- Corner trim on the front of a steel-cased power source. It covers the cut edge of a ventilation grille and takes knocks.
- Datum: the middle of the front sheet's outer face, level with the case's underside, which is 1.5 mm below the sheet's own lower edge; seen from in front, x to the left, z up, y forward.
- The case's side is at x = 157.5; the trim should lie flush with it.
- The front sheet, 1.5 mm thick, has holes for 4.2 × 13 tapping screws from inside, at x = 146, z = 130 and 280.
- Grille: edge at x = 137, lower edge at z = 85, front face at y = 22, back at y = 20.5. It needs something to screw into behind x = 129, z = 112 and 298 (2.9 × 9.5 tapping screws).
- Below the grille, at x = 114, z = 43, is a control socket 30 mm across; its plug needs room for fingers.
- At z = 338 the sheet leans back 8°, and a similar trim continues upward.
- Workshop use; 24 a year.

At 24 a year this is a print, not a moulding: PA12, sintered and painted. It takes a knock without cracking and holds a tapping screw.

The post fills the corner from x = 137.5 to 157.5. It stands 27 mm forward, so the grille's edge hides 5 mm behind its face. The outer front corner is chamfered by 6 mm.

Two small lugs reach 13.5 mm in behind the grille, with their faces at y = 20.5, and take its screws. The post's own screws come from inside the case into 14 mm deep pilot holes, so none shows.

Between those screws it is hollow from behind, with 3 mm side walls and a 6 mm front, which saves powder and weight. Along the outer chamfer the wall thins to 2.1 mm at the hollow's corner; that is the thinnest wall round the hollow, and just where knocks land. Whether it bears them is untried: strike the first print on that edge, and if it cracks, chamfer the hollow's corner by 2 mm, which leaves 3.5 mm. The top is cut at 4°, half of the sheet's lean, so the next post meets it in a clean mitre. Below z = 84 the post narrows to 11 mm.

The part in build123d (millimetres):

```python
"""Lower left post. The origin is the brief's datum, but X runs to the right and Y to the rear, so both have the opposite sign."""

import math
from functools import cache
from build123d import *

TAPPING = {2.9: (5.5, 2.4, 2.2), 4.2: (8, 3.5, 3.2)}  # pan head, its height, pilot hole
SOURCE_W = 315
SOURCE_H = 487
CASE_T = 1.5
KINK_Z, LEAN = 338, 8  # above the kink the front leans back
LEAN_Y = (SOURCE_H - KINK_Z) * math.tan(math.radians(LEAN))
GRILLE_Y, GRILLE_Z, GRILLE_SCREWS = -22, (85, 312), [(x, z) for x in (-129, 129) for z in (112, 298)]
BEZEL_W = 20
BEZEL_DEPTH = 27
BEZEL_X = SOURCE_W / 2 - BEZEL_W
BEZEL_SCREWS_X = 146
LOWER_BEZEL_SCREWS = (130, 280)
UPPER_BEZEL_SCREWS = (25, 115)
DOWN = (Align.CENTER, Align.CENTER, Align.MAX)
FLIP = Rot(180, 0, 0)
CUT = Mode.SUBTRACT


def outline(corners, plane=Plane.XY):
    """A closed outline. A third number rounds that corner, or chamfers it if negative."""
    with BuildSketch() as sketch:
        with BuildLine():
            Polyline(*[corner[:2] for corner in corners], close=True)
        make_face()
        for u, v, size in (corner for corner in corners if len(corner) == 3):
            vertex = sketch.vertices().sort_by_distance((u, v, 0))[0]
            fillet(vertex, size) if size > 0 else chamfer(vertex, -size)
    return plane * sketch.sketch


def drill(spots, diameter, depth):
    with Locations(*spots):
        Cylinder(diameter / 2, depth, align=DOWN, mode=CUT)


def block(x, y, z, mode=Mode.ADD):
    """A box between the bounds x, y and z."""
    with Locations((sum(x) / 2, sum(y) / 2, sum(z) / 2)):
        Box(abs(x[1] - x[0]), abs(y[1] - y[0]), abs(z[1] - z[0]), mode=mode)


FRONT_FACE = Rot(90, 0, 0)  # X across, Y up, Z toward the front
LEANING_FACE = Pos(0, 0, KINK_Z) * Rot(90 - LEAN, 0, 0)
PILOT = TAPPING[4.2][2]


def bezel_screw_spots(side, upper, depth=-CASE_T):
    """Screws from inside the case."""
    face, heights = (LEANING_FACE, UPPER_BEZEL_SCREWS) if upper else (FRONT_FACE, LOWER_BEZEL_SCREWS)
    return [face * Pos(side * BEZEL_SCREWS_X, height, depth) * FLIP for height in heights]


def grille_screw_spots(depth=0):
    return [FRONT_FACE * Pos(x, z, -GRILLE_Y - depth) for x, z in GRILLE_SCREWS]


def bezel_post(side, upper):
    """A corner post of the front, hollow from behind between its two screws."""
    x0, x1, mitre = BEZEL_X, SOURCE_W / 2, BEZEL_DEPTH * math.tan(math.radians(LEAN / 2))
    top = SOURCE_H + 2
    lean = LEAN_Y + 2 * math.tan(math.radians(LEAN))
    face, heights = (LEANING_FACE, UPPER_BEZEL_SCREWS) if upper else (FRONT_FACE, LOWER_BEZEL_SCREWS)
    with BuildPart() as post:
        plan = [(side * x0, 0), (side * x1, 0), (side * x1, BEZEL_DEPTH, -6), (side * x0, BEZEL_DEPTH, -2)]
        extrude(outline(plan, Plane(face * Rot(90, 0, 0))), SOURCE_H, both=True)
        joint = [(0, KINK_Z), (-BEZEL_DEPTH * 1.5, KINK_Z + mitre * 1.5)]
        rest = [(-BEZEL_DEPTH * 1.5, top - 34), (lean - 16, top), (lean, top)] if upper else [(-BEZEL_DEPTH * 1.5, 0), (0, 0)]
        extrude(outline(joint + rest, Plane.YZ), SOURCE_W, both=True, mode=Mode.INTERSECT)
        with Locations(face):
            block((side * (x0 + 3), side * (x1 - 3)), (heights[0] + 8, heights[1] - 8), (0, BEZEL_DEPTH - 6), CUT)
        if not upper:
            block((side * x0, side * (x0 + 9)), (-BEZEL_DEPTH, 0), (0, GRILLE_Z[0] - 1), CUT)
            for x, z in GRILLE_SCREWS[2:]:
                block((side * (x - 5), side * x0), (GRILLE_Y + CASE_T, GRILLE_Y + 13), (z - 5, z + 5))  # lugs for the grille
            drill(grille_screw_spots(CASE_T), TAPPING[2.9][2] + 0.2, 10)
        drill(bezel_screw_spots(side, upper, 0), PILOT + 0.3, 14)
    return post.part


@cache
def make_lower_right_post():
    return bezel_post(1, False)


@cache
def make_lower_left_post():
    with BuildPart() as post:
        add(mirror(make_lower_right_post(), Plane.YZ, mode=Mode.PRIVATE))
    return post.part


result = make_lower_left_post()
```
